A robot's elbow gearbox is greased through a 28 mm hole in the middle of a flat, 3 mm thick cover plate. The hole needs its own small closure, so that the plate can stay on during greasing.

- Three M4 threads go through the plate, on a 44 mm circle about the hole, at 30, 150 and 270 degrees.
- The plate's own screw heads begin 58 mm from the centre.
- The closure keeps out dust and weld spatter. The grease itself is held by a plug further in.
- It is seen from outside, on a white arm.
- Quantity: 400 a year.

With the grease already plugged, this is only a dust lid: a flat disc of 3 mm aluminium, laser cut, tumbled and painted.

At 60 mm across it overlaps the hole by 16 mm all round. That leaves 5.75 mm of metal outside each 4.5 mm screw hole, and the button heads sit fully on the disc. It also stays far inside the plate's own screws.

The thickness suits the short threads. An M4 x 6 screw passes 3 mm of cap and fills the plate's 3 mm of thread without standing out behind. Three screws on equal spacing let the cap go on in any of three positions.

The part in OpenSCAD (millimetres):

```openscad
// Inlet cap.

$fn = 96;

eps = 0.01;

clear_m4 = 4.5;
radius = 30;
thickness = 3;

screw_pcd = 44;
screw_count = 3;
screw_start = 30;

module shoulder_cap_screws() {
    for (k = [0 : screw_count - 1])
        rotate([0, 0, screw_start + 360 * k / screw_count])
            translate([screw_pcd / 2, 0, 0])
                children();
}

difference() {
    cylinder(r = radius, h = thickness);

    shoulder_cap_screws()
        translate([0, 0, -eps])
            cylinder(d = clear_m4, h = thickness + 2 * eps);
}
```
